Removable panels close a vehicle's control cabinet, each with a screw in every corner. This part gives one screw its thread and stops the panel at the right depth, so that the foam seal isn't crushed.

- The panel is 2 mm sheet, and its back lies 34 mm in front of a 3 mm steel seat frame.
- An M6 × 16 button screw comes through the panel from the front.
- Measured from the screw's axis, the foam begins at 15.5 mm and the seat frame's inner edge is at 12 mm.
- The panel comes off for service many times, with no access behind the seat.
- Rain reaches the screw; the space behind must stay dry.
- 480 a year.

The part works as a spacer and a nut in one. Its length of 34 mm is the distance from seat to panel, so a tightened screw pulls the panel onto steel, and the foam keeps its set squeeze.

I saw it from 16 mm round bar. Around an M6 thread that leaves 5 mm of wall. The foot stays wholly on the seat frame, 4 mm inside its edge, and 7.5 mm away from the foam.

The thread is blind and 18 mm deep. The screw reaches 14 mm into it, over twice its diameter, so it stands frequent use. Because the hole doesn't go through, water can't run along the thread into the cabinet. The joint between panel and boss lies inside the foam frame, so its tightness is to be tested.

S235 welds easily to the seat frame. Welding also means the boss can't turn or drop when the screw sticks. A turned or hexagonal part would add nothing here.

The model, in build123d:

```python
"""Panel boss. Along x, from the panel's back to the seat"""

from build123d import *

COVER_TAP = 18
SKIN = 2
STOP_DEPTH = 36
PANEL_BOSS = (16, STOP_DEPTH - SKIN)
BELOW = (Align.CENTER, Align.CENTER, Align.MAX)


def holes(spots, d, depth, plane=Plane.XY):
    """Round holes that go down from a plane."""
    with Locations(plane), Locations(*spots):
        Cylinder(d / 2, depth, align=BELOW, mode=Mode.SUBTRACT)


with BuildPart() as boss:
    with BuildSketch(Plane.YZ):
        Circle(PANEL_BOSS[0] / 2)
    extrude(amount=PANEL_BOSS[1])
    holes([(0, 0)], 6, COVER_TAP, Plane((0, 0, 0), z_dir=(-1, 0, 0)))

result = boss.part
```
